Design the plate that backs a rover's thin body wall where the suspension pivot is bolted on. Two a year.

Take the pivot axis as datum. The plate lies against the inside of a 2 mm wall. A round boss, 40 mm in diameter, comes through wall and plate, and its outer flange has four M6 screws, in 6.6 mm holes, at ±28 mm fore and aft, ±20 mm up and down. Bulkheads stand ahead and behind with inner faces 136 mm apart; their M4 screws enter at heights +11, −14, −49 and −84 mm, 6 mm in from the wall. The floor's bend ends 105 mm below the axis, and the tips of the deck screws hang 33 mm above it. Inward there are 30 mm before the crank.

Worst case, the whole loaded rover, 600 N, stands on this side's wheels, 142 mm outside the wall.

600 N at 142 mm is 85 N m. The plate carries it into the bulkheads, so that the thin wall doesn't have to. The boss's 82 mm flange reaches 41 mm above the axis, but the plate ends at 32 mm, so the boss heels on the plate's upper edge. The screws then have levers of 52 and 12 mm, and the lower two pull about 780 N each. That is little for M6 in 10 mm of 6061.

The thickness is set by the edges instead: they must take M4 threads, four on each side, 11 mm deep. The outline is a plain 136 × 135 mm rectangle that fills the gap between the bulkheads and stops 1 mm below the deck screws. A window below the boss takes out weight where no screw lands. It is laser cut from plate, and all threads are then tapped in a jig. The boss has 0.4 mm of room in its hole, and the screws have 0.6 mm in the flange, so the hole sets its place, to 0.2 mm either way, and the screws only clamp it.

The model, in CadQuery:

```python
"""Side plate."""

from math import radians, sin, tan
import cadquery as cq

WHEEL_D = 250
KNEE_H = 113
LEG_SLOPE = 23
FRONT_ARM_L = 492
BRACKET_NECK = 38
NODE_NECK = 35
AXLE_Z = WHEEL_D / 2
FRONT_RUN = BRACKET_NECK + FRONT_ARM_L + NODE_NECK
PIVOT_Z = AXLE_Z + KNEE_H + FRONT_RUN * sin(radians(LEG_SLOPE))
BOSS_D = 40
BOSS_SCREWS = [(u, v) for u in (-28, 28) for v in (-20, 20)]
BELLY = 350
DECK_Z = 500
SHEET = 2
BEND_R = 2
GASKET_T = 1
BEND = SHEET + BEND_R
DECK_UNDER = DECK_Z - SHEET
TUB_H = DECK_UNDER - GASKET_T - BELLY
BULKHEAD_Y, SIDE_PLATE_T, SIDE_PLATE_EDGE, SIDE_PLATE_SCREWS_H = 70, 10, 6, (25, 95, 120)
STRUT_TOP_H = 60
PITCH = {2: 0.4, 3: 0.5, 4: 0.7, 5: 0.8, 6: 1, 8: 1.25}
SIDES = (1, -1)


def at(x, y, z, out):
    """A place whose z points out of the face that it lies on."""
    return cq.Location(cq.Plane(origin=(x, y, z), xDir=(0, 1, 0), normal=out))


def rounded(points, radius):
    """A polygon with all its corners rounded."""
    return cq.Sketch().polygon([*points, points[0]]).vertices().fillet(radius)


def tapped(body, places, d, depth):
    """Blind threads: the core hole goes three pitches deeper and ends in the drill's point."""
    core, floor = round(d - PITCH[d], 1), -depth - 3 * PITCH[d]
    tool = (
        cq.Workplane("XZ")
        .polyline([
            (0, 0),
            (d / 2, 0),
            (d / 2, -depth),
            (core / 2, -depth),
            (core / 2, floor),
            (0, floor - core / 2 * tan(radians(20))),
        ])
        .close()
        .revolve(360, (0, 0, 0), (0, 1, 0))
        .val()
    )
    for place in places:
        body = body.cut(cq.Workplane(obj=tool.moved(place)))
    return body


WEB_LOW = SHEET + BEND
WEB_HIGH = TUB_H - BEND


def make_side_plate():
    """Origin on the pivot axis, y up; z = 0 is the face toward the crank, and the wall lies at z = 10"""
    half, low, high = BULKHEAD_Y - SHEET, BELLY + WEB_LOW - PIVOT_Z, BELLY + WEB_HIGH - 2 - PIVOT_Z
    outline = rounded([(-half, low), (half, low), (half, high), (-half, high)], 2)
    window = rounded([(24 - half, low + 10), (half - 24, low + 10), (half - 12, -36), (12 - half, -36)], 8)
    plate = (
        cq.Workplane("XY")
        .placeSketch(outline)
        .extrude(SIDE_PLATE_T)
        .cut(cq.Workplane("XY").placeSketch(window).extrude(SIDE_PLATE_T))
        .cut(cq.Workplane("XY").circle((BOSS_D + 0.4) / 2).extrude(SIDE_PLATE_T))
        .cut(cq.Workplane("XY").pushPoints(BOSS_SCREWS).circle(6 / 2).extrude(SIDE_PLATE_T))
    )
    places = [
        at(s * half, BELLY + h - PIVOT_Z, SIDE_PLATE_T - SIDE_PLATE_EDGE, (s, 0, 0))
        for s in SIDES
        for h in (*SIDE_PLATE_SCREWS_H, STRUT_TOP_H)
    ]
    return tapped(plate, places, 4, 11)


result = make_side_plate()
```
